- Job: push an ER20 collet into its holder, and draw it out when unscrewed. The collet clips in by hand.
- Datum: holder's mouth, forward positive.
- Holder: M24x1 thread from 0 to a shoulder at −13.5.
- Open collet: 30° a side nose, face at 11.2, largest diameter 21 at 6.4; groove from 6.4 to 3.6, root 17.4. Closing 1 mm moves it back 3.56 and shrinks every diameter by 1.
- Shanks up to 13 mm pass through the front.
- Wrench: from the front, six teeth at 60°, slots 5 to 5.5 wide in a 28 mm outside.
- Loads: 40 Nm, 12 kN forward thrust from the nose, 2 kN extraction.
- Limits: 30 mm long, 60 g; G2.5 at 20,000 rpm; nose contact true to the thread within 0.02.
- Coolant and chips.
- 5,000 a year.

The hard part is gripping the groove while letting a 21 mm flange past. A 1 mm lip with a 20.8 mm opening, 0.85 off centre, does both: the flange squeezes through by 0.2 mm, and 0.45 mm still overlaps when the collet is closed.

The 30° seat starts 19.5 mm from the rear face. At full closing the holder's mouth then stops 0.2 mm short of the lip, and the rear face 0.3 mm short of the shoulder.

The lip unbalances the nut by 2.3 g mm. A crescent 0.9 deep and 3 wide in the 16 mm throat offsets that, and sets the throat's 6 mm depth.

The wall at the thread relief, 1.8 mm thick, carries 12,000 / 148 = 81 MPa direct. The notch floors slope out at 15°, which keeps steel around the seat.

16MnCr5 is turned from bar, milled, then case-hardened for wear over a tough core. The seat is ground afterwards to correct quench distortion; the recess behind it gives the wheel run-out. Black oxide and oil resist rust.

CAD program (CadQuery, mm):

```python
"""Nut. The rear face is at z = 0, the front face is up.

The holder's mouth lies at z = 8.8 with the collet open, at 13.2 with it closed.
"""

from math import radians, tan
import cadquery as cq

OUTSIDE_D = 28
LENGTH = 25.5
FRONT_ROUND = 1.2
REAR_CHAMFER = 0.5
THROAT_D = 16
THROAT_DEPTH = 6  # sets the collet back, so that the rear face stops short of the chuck's shoulder
MOUTH_ROUND = 0.5
NOTCHES = 6
NOTCH_WIDTH = 5.4
NOTCH_LENGTH = 8.3
NOTCH_SLOPE = 15
NOTCH_ROOT = 0.8
SEAT_ANGLE = 30  # a side
SEAT_DEPTH = 3.5  # reaches out far enough to catch the nose of a tilted collet
RECESS_D = 22.6  # houses the collet's 21 mm flange
RECESS_WIDTH = 1.6
LIP_D = 20.8  # the flange snaps through, squeezed by 0.2
LIP_OFFSET = 0.85
LIP_WIDTH = 1
LIP_CHAMFER = 0.2  # lead-in for the collet's nose
THREAD_D = 24
THREAD_LENGTH = 10.5
RELIEF_D = 24.4
RELIEF_WIDTH = 2.5
ROOT = 0.5  # radius in the corners of relief and recess
BALANCE_OFFSET = 0.9
BALANCE_WIDTH = 3
BALANCE_LAND = 1  # whole throat between it and the seat
SEAT_FRONT = LENGTH - THROAT_DEPTH
SEAT_REAR = SEAT_FRONT - SEAT_DEPTH
SEAT_D = THROAT_D + 2 * SEAT_DEPTH * tan(radians(SEAT_ANGLE))
LIP_FRONT = SEAT_REAR - RECESS_WIDTH
LIP_REAR = LIP_FRONT - LIP_WIDTH
THREAD_FRONT = LIP_REAR - RELIEF_WIDTH
THREAD_REAR = THREAD_FRONT - THREAD_LENGTH
RELIEF_REAR = THREAD_FRONT + (RELIEF_D - THREAD_D) / 2
ENTRY_D = THREAD_D + 2 * THREAD_REAR
BALANCE_REAR = SEAT_FRONT + BALANCE_LAND
NOTCH_END = LENGTH - NOTCH_LENGTH

section = (
    cq.Sketch()
    .polygon(
        [
            (ENTRY_D / 2, 0),
            (OUTSIDE_D / 2, 0),
            (OUTSIDE_D / 2, LENGTH),
            (THROAT_D / 2, LENGTH),
            (THROAT_D / 2, SEAT_FRONT),
            (SEAT_D / 2, SEAT_REAR),
            (RECESS_D / 2, SEAT_REAR),
            (RECESS_D / 2, LIP_FRONT),
            (THROAT_D / 2, LIP_FRONT),
            (THROAT_D / 2, LIP_REAR),
            (RELIEF_D / 2, LIP_REAR),
            (RELIEF_D / 2, RELIEF_REAR),
            (THREAD_D / 2, THREAD_FRONT),
            (THREAD_D / 2, THREAD_REAR),
            (ENTRY_D / 2, 0),
        ]
    )
    .vertices(
        cq.selectors.BoxSelector(
            (RECESS_D / 2 - 0.1, LIP_REAR - 0.1, -1),
            (RELIEF_D / 2 + 0.1, SEAT_REAR + 0.1, 1),
        )
    )
    .fillet(ROOT)
)
nut = cq.Workplane("XZ").placeSketch(section).revolve(360, (0, 0, 0), (0, 1, 0))

# Rounded front, chamfered rear
nut = nut.faces(">Z").edges(cq.selectors.RadiusNthSelector(-1)).fillet(FRONT_ROUND)
nut = nut.faces(">Z").edges(cq.selectors.RadiusNthSelector(0)).fillet(MOUTH_ROUND)
nut = nut.faces("<Z").edges(cq.selectors.RadiusNthSelector(-1)).chamfer(REAR_CHAMFER)

# Off-centre opening of the lip, carried through the recess's root, with its lead-in
opening = (
    cq.Workplane("XY", origin=(LIP_OFFSET, 0, LIP_REAR))
    .circle(LIP_D / 2)
    .extrude(LIP_WIDTH + ROOT)
)
nut = (
    nut.cut(opening)
    .edges(cq.selectors.NearestToPointSelector((LIP_OFFSET, 0, LIP_REAR)))
    .chamfer(LIP_CHAMFER)
)

# Balance cut on the lip's wide side
balance = (
    cq.Workplane("XY", origin=(-BALANCE_OFFSET, 0, BALANCE_REAR))
    .circle(THROAT_D / 2)
    .extrude(BALANCE_WIDTH)
)
nut = nut.cut(balance)

# Wrench notches: each rises from where its floor leaves the outside wall
notch = (
    cq.Workplane("XY")
    .box(NOTCH_WIDTH, NOTCH_WIDTH, 2 * NOTCH_LENGTH, centered=(False, True, False))
    .edges("|Z")
    .fillet(NOTCH_ROOT)
    .rotate((0, 0, 0), (0, 1, 0), -NOTCH_SLOPE)
    .translate((OUTSIDE_D / 2, 0, NOTCH_END))
)
for i in range(NOTCHES):
    nut = nut.cut(notch.rotate((0, 0, 0), (0, 0, 1), i * 360 / NOTCHES))

result = nut
```
